The gripper of our small robot arm closes by a micro servo, and this is the gear on that servo. It turns a toothed segment with a pitch of 36 teeth, module 1 and 20 degree pressure angle, 26 mm from the servo's axis. The segment must move through 47 degrees.

Zero is the outer face of the servo's horn, counted positive toward the servo. The horn has a hub 7 mm across and 3.7 mm high, and two arms with round ends, 3.6 mm wide and 1.5 mm thick, 11 mm across in all. An M2 screw through its centre holds everything on the spline. The segment's teeth lie from −0.6 to +3.9 mm, and a finger sweeps past at +5.7 mm.

The servo gives 0.18 N·m and stalls each time the gripper closes on something. Allow 0.2 mm of backlash in the mesh. Twenty a year.

Centres of 26 mm at module 1 leave 16 teeth. The segment's 47 degrees turn the gear 106 degrees; all 16 teeth are kept, so it can go on the spline at any tooth.

The gear is 5.2 mm thick, from −1.6 to +3.6 mm, and so meets 4.2 mm of the segment and stays 2.1 mm clear of the finger. A pocket in the shape of the horn takes hub and arms. The arms carry the torque, and the centre screw only holds the gear on, through a 1.6 mm web.

At stall a tooth carries 0.18 / 0.008 = 22.5 N, about 22.5 / (4.2 × 0.3) = 18 MPa at its foot. Since that returns at every grip, the feet are rounded by 0.4 mm against cracks.

PETG is tougher than PLA under such repeated load. The gear prints solid with its axis upright, so no layer joint crosses a tooth's root.

The model, in CadQuery:

```python
"""Gripper pinion. z = 0 is the outer face of its web, so the horn's face lies at z = 1.6; z points to the servo."""

from math import acos, cos, degrees, pi, radians, sin, tan
import cadquery as cq

M2_CLEAR = 2.3
MICRO_HUB_D = 7
MICRO_ARM_W = 3.6
GRIP_HORN_REACH = 5.5


def along(point, length, angle):
    return point[0] + length * cos(radians(angle)), point[1] + length * sin(radians(angle))


GRIP_MODULE = 1
GRIP_PINION_TEETH = 16
GRIP_BACKLASH = 0.2
TOOTH_FILLET = 0.4  # in modules, at the feet of the teeth, which bear the stalled servo at each grip
GRIP_PINION_T = 5.2
GRIP_WEB = 1.6


def teeth(thickness, module, count, first, kept, backlash, shift=0, addendum=1, dedendum=1.25, pressure=20, rounded=False):
    """Root disc with kept involute teeth of a pitch of count, the first at that angle."""
    pitch = module * count / 2
    base, root, tip = pitch * cos(radians(pressure)), pitch + module * (shift - dedendum), pitch + module * (shift + addendum)
    involute = lambda r: tan(acos(base / r)) - acos(base / r)
    half = lambda r: degrees((module * (pi / 2 + 2 * shift * tan(radians(pressure))) - backlash / 2) / (2 * pitch) + involute(pitch) - involute(r))
    start = max(base, root + 0.1)
    radii = [start + (tip - start) * k / 4 for k in range(5)]
    flanks = [[along((0, 0), r, s * half(r)) for r in radii] for s in (-1, 1)]
    tooth = (
        cq.Workplane("XY")
        .moveTo(*along((0, 0), root - 0.5, -half(start)))
        .lineTo(*flanks[0][0])
        .spline(flanks[0][1:], includeCurrent=True)
        .lineTo(*flanks[1][-1])
        .spline(flanks[1][-2::-1], includeCurrent=True)
        .lineTo(*along((0, 0), root - 0.5, half(start)))
        .close()
        .extrude(thickness)
    )
    wheel = cq.Workplane("XY").circle(root).extrude(thickness)
    for k in range(kept):
        wheel = wheel.union(tooth.rotate((0, 0, 0), (0, 0, 1), first + 360 * k / count))
    if rounded:
        feet = [along((0, 0), root, first + 360 * k / count + s * half(start)) for k in range(kept) for s in (-1, 1)]
        uprights = wheel.edges("|Z")
        edges = [uprights.edges(cq.selectors.NearestToPointSelector((x, y, thickness / 2))).val() for x, y in feet]
        wheel = wheel.newObject(edges).fillet(TOOTH_FILLET * module)
    return wheel


def micro_horn_pocket(top, depth, reaches):
    floor = cq.Workplane("XY", origin=(0, 0, top - depth))
    arms = (
        floor.center(sum(reaches) / 2, 0)
        .slot2D(reaches[1] - reaches[0] + 0.3, MICRO_ARM_W + 0.2)
        .extrude(depth)
    )
    return floor.circle(MICRO_HUB_D / 2 + 0.15).extrude(depth).union(arms)


pinion = (
    teeth(GRIP_PINION_T, GRIP_MODULE, GRIP_PINION_TEETH, 0, GRIP_PINION_TEETH, GRIP_BACKLASH, rounded=True)
    .cut(micro_horn_pocket(GRIP_PINION_T, GRIP_PINION_T - GRIP_WEB, (-GRIP_HORN_REACH, GRIP_HORN_REACH)))
    .cut(cq.Workplane("XY").circle(M2_CLEAR / 2).extrude(GRIP_WEB))
)

result = pinion
```
